Each arm of a six-rotor drone plugs into one of these, fixed between two hub plates 36 mm apart; 600 are needed a year. Measure back from the mouth, on the arm's axis. M3 screws come through both plates at 42 and 77 mm, 12 mm to either side. The arm's plug is 25.95 mm across and enters 36 mm; on top it carries a key 5 mm wide and 16 mm long, centred at 8.5 mm and standing 15 mm from the axis. An M34 × 1.5 union nut, 38 mm outside, reaches back to 16 mm. Behind the plug an electrical insulator rests on a shoulder at 38 mm, with 25.4 mm of diameter in front of it and 23.4 mm behind, and is held by an M3 set screw from above at 42 mm. In a hard landing 230 N pushes up on the arm 270 mm outside the mouth.

The landing puts 230 × 0.312 = 72 N m into the socket near its outer screws, so the plug's bore and the nut's thread must be truly in line. I turn, bore and thread it in one chucking from 6061-T6, then mill and tap the flanges.

The 26 mm bore gives the plug 0.05 mm of play. It steps to 24 mm at 38 mm depth, which makes the insulator's shoulder. Two flanges, 6 mm thick and 31 mm wide, are milled flat to 36 mm and take four M3 screws on each face.

Between the flanges the body is only 26.2 mm across. Its section modulus is 522 mm³, so even the full moment gives 138 MPa, about half the yield.

The M34 thread is 11 mm long. A 5.05 mm slot, 17.2 mm long, cuts through it from the mouth for the key; as it is open at the top, it can be milled from outside.

The part in CadQuery (millimetres):

```python
"""Arm socket. It lies along x, which counts from the hub's centre; the mouth is at x = 221, and z points up."""

import cadquery as cq

TAP_DRILL = {3: 2.5, 4: 3.3}
SLIP = 0.05
HUB_HALF = 18
SOCKET_X = (141, 221)
SOCKET_FLANGES, SOCKET_FLANGE_D, SOCKET_FLANGE_T, SOCKET_W = (144, 179), 48, 6, 31
SOCKET_D, SOCKET_WAIST, SOCKET_WAY, SOCKET_BORE, SOCKET_DEEP = 28.6, 26.2, 24, 26, 38
SOCKET_SCREW_Y, SOCKET_TAP, SOCKET_DRILL = 12, 6, 7.5
NUT_THREAD = 34
THREAD_L = 11
KEY_W = 5
KEY_SLOT = 17.2
KEY_WAY = KEY_W + SLIP
LINK_SEAT = SOCKET_X[1] - SOCKET_DEEP


def tapped_holes(part, plane, points, size, tap_depth, drill_depth):
    part = part.copyWorkplane(cq.Workplane(plane)).pushPoints(points).hole(TAP_DRILL[size], drill_depth)
    return part.copyWorkplane(cq.Workplane(plane)).pushPoints(points).hole(size, tap_depth)


SOCKET_SCREWS = [(x, y) for x in SOCKET_FLANGES for y in (-SOCKET_SCREW_Y, SOCKET_SCREW_Y)]


def along_x(start, end, diameter):
    return cq.Workplane("YZ", origin=(start, 0, 0)).circle(diameter / 2).extrude(end - start)


inner, face = SOCKET_X
socket = (
    along_x(inner, SOCKET_FLANGES[1], SOCKET_WAIST)
    .union(along_x(SOCKET_FLANGES[1], face, SOCKET_D))
    .union(along_x(face - THREAD_L, face, NUT_THREAD).faces(">X").edges().chamfer(1))
)

# turned round, then milled flat for the plates
flange = cq.Sketch().circle(SOCKET_FLANGE_D / 2).rect(SOCKET_W, 2 * HUB_HALF, mode="i")
for x in SOCKET_FLANGES:
    socket = socket.union(
        cq.Workplane("YZ", origin=(x, 0, 0)).placeSketch(flange).extrude(SOCKET_FLANGE_T / 2, both=True)
    )

socket = (
    socket.cut(along_x(inner, face, SOCKET_WAY))
    .cut(along_x(LINK_SEAT, face, SOCKET_BORE))
    .faces(">X")
    .edges(cq.selectors.RadiusNthSelector(0))
    .chamfer(0.5)
)

for side in (1, -1):
    plane = cq.Plane(origin=(0, 0, side * HUB_HALF), xDir=(1, 0, 0), normal=(0, 0, side))
    socket = tapped_holes(socket, plane, SOCKET_SCREWS, 3, SOCKET_TAP, SOCKET_DRILL)

# for the connector's set screw
socket = socket.cut(cq.Workplane("XY", origin=(SOCKET_FLANGES[1], 0, 0)).circle(1.5).extrude(HUB_HALF))

key_way = (
    cq.Workplane("XY", origin=(face, 0, HUB_HALF))
    .slot2D(2 * KEY_SLOT, KEY_WAY)
    .extrude(-HUB_HALF / 2)
)
socket = socket.cut(key_way)

result = socket
```
